- The running surface of a 50 g pet toy that rolls on one ball-shaped wheel. It has to grip hard floors without marking them, and to stand claws and teeth.
- Rolling diameter: 50 mm, which sets the toy's speed.
- It goes over a finished, closed ball of 47 mm, centred on the datum, with the axle along z. At each side the ball ends in a collar 32 mm across, up to z ±18.7 mm.
- The ball has six blind grooves for drive, 5.4 mm wide and 0.8 mm deep, 60° apart and alternately on either side of the middle. Each runs from z 0 to about 6.5 mm.
- Torque: up to 24 mN m, both ways.
- Still parts come within radius 26.3 mm at the middle, and z ±19.5 mm at the sides.
- Needed: 200,000 a year.

The ball is closed before the tread goes on, so the tread has to stretch. Its lips are 31.3 mm across and pass over 47 mm, a stretch of one half. Silicone takes that, grips and leaves no marks. It is pressed between two plates over a loose ball core, and is then blown off the core.

The inside is moulded 0.2 mm smaller in radius than the ball, and 0.35 mm smaller at the collars, so the tread holds itself on. Six lugs, 5.2 mm wide, drop into the grooves and stop it creeping. At 24 mN m each carries only 0.024 / 0.023 / 6 = 0.17 N.

Outside, 18 crosswise flutes, 0.8 mm deep, give edges that bite. They fade out about 13.6 mm from the middle and are blended at 3 mm radius. The lugs are centred under the crests between flutes, where the rubber is thickest. The tread is 38 mm wide and leaves 0.5 mm to the still parts at each side.

The part in FreeCAD (millimetres):

```python
"""Tread."""

import FreeCAD as App
import Part
from FreeCAD import Vector
import math

wall = 1.2
wheel_d = 50
wheel_w = 38
rim_d = 33
flutes = 18
flute_depth = 0.8
flute_r = 6
flute_len = 26
flute_blend = 3
shell_d = 47
laps = 3
side_z = 17  # outer face of the wheel's side wall
collar_d = 32  # seat of the tread's lip
tread_grip = 0.2  # stretch on the radius
tread_lip_grip = 0.35
tread_lug_h = 0.8
tread_lug_w = 5.2
tread_lug_len = 5
wheel_r = wheel_d / 2
shell_r = shell_d / 2
side_in_z = side_z - wall

O = Vector(0, 0, 0)
Y = Vector(0, 1, 0)
Z = Vector(0, 0, 1)


def leg(radius, other):
    """The other coordinate of a point on a circle."""
    return math.sqrt(radius ** 2 - other ** 2)


def ring_sector(profile, width, r):
    """A profile turned about Z over a width at radius r, centred on +X."""
    arc = math.degrees(width / r)
    points = [Vector(x, 0, z) for x, z in profile]
    face = Part.Face(Part.makePolygon(points + points[:1]))
    return face.rotated(O, Z, -arc / 2).revolve(O, Z, arc)


def tread_room():
    """The tread's inside as moulded: a little smaller than the shells, less six lugs that lie in their grooves."""
    r = shell_r - tread_grip
    lip_r = collar_d / 2 - tread_lip_grip
    lip_z = leg(r, lip_r)
    lug = ring_sector([(shell_r - tread_lug_h, 0.5), (wheel_r, 0.5), (wheel_r, tread_lug_len), (shell_r - tread_lug_h, tread_lug_len)], tread_lug_w, shell_r)
    arc = Part.Arc(Vector(lip_r, 0, -lip_z), Vector(r, 0, 0), Vector(lip_r, 0, lip_z)).toShape()
    lines = Part.makePolygon([
        Vector(lip_r, 0, lip_z),
        Vector(lip_r, 0, wheel_w / 2),
        Vector(0, 0, wheel_w / 2),
        Vector(0, 0, -wheel_w / 2),
        Vector(lip_r, 0, -wheel_w / 2),
        Vector(lip_r, 0, -lip_z),
    ])
    room = Part.Face(Part.Wire([arc] + lines.Edges)).revolve(O, Z, 360)
    lugs = [lug.rotated(O, Z, i * 360 / laps).rotated(O, Y, turn) for turn in (0, 180) for i in range(laps)]
    return room.cut(lugs)


def tread_outline():
    """The fluted ball as a solid."""
    sag = wheel_r - flute_depth - leg(wheel_r, flute_len / 2)
    floor_r = ((flute_len / 2) ** 2 + sag ** 2) / (2 * sag)
    circle = Part.Face(Part.Wire(Part.makeCircle(flute_r, Vector(floor_r + flute_r, 0, 0))))
    flute = circle.rotated(O, Y, 30).revolve(O, Vector(0, -1, 0), 60)
    flute = flute.translated(Vector(wheel_r - flute_depth - floor_r, 0, 0))

    arc = Part.Arc(Vector(rim_d / 2, 0, -wheel_w / 2), Vector(wheel_r, 0, 0), Vector(rim_d / 2, 0, wheel_w / 2)).toShape()
    lines = Part.makePolygon([
        Vector(rim_d / 2, 0, wheel_w / 2),
        Vector(0, 0, wheel_w / 2),
        Vector(0, 0, -wheel_w / 2),
        Vector(rim_d / 2, 0, -wheel_w / 2),
    ])
    tread = Part.Face(Part.Wire([arc] + lines.Edges)).revolve(O, Z, 360)
    tread = tread.cut([flute.rotated(O, Z, (180 + i * 360) / flutes) for i in range(flutes)])
    edges = [e for e in tread.Edges if all(abs(v.Z) < side_in_z for v in e.Vertexes)]
    return tread.makeFillet(flute_blend, edges)


result = tread_outline().cut(tread_room())
Part.show(result)
```
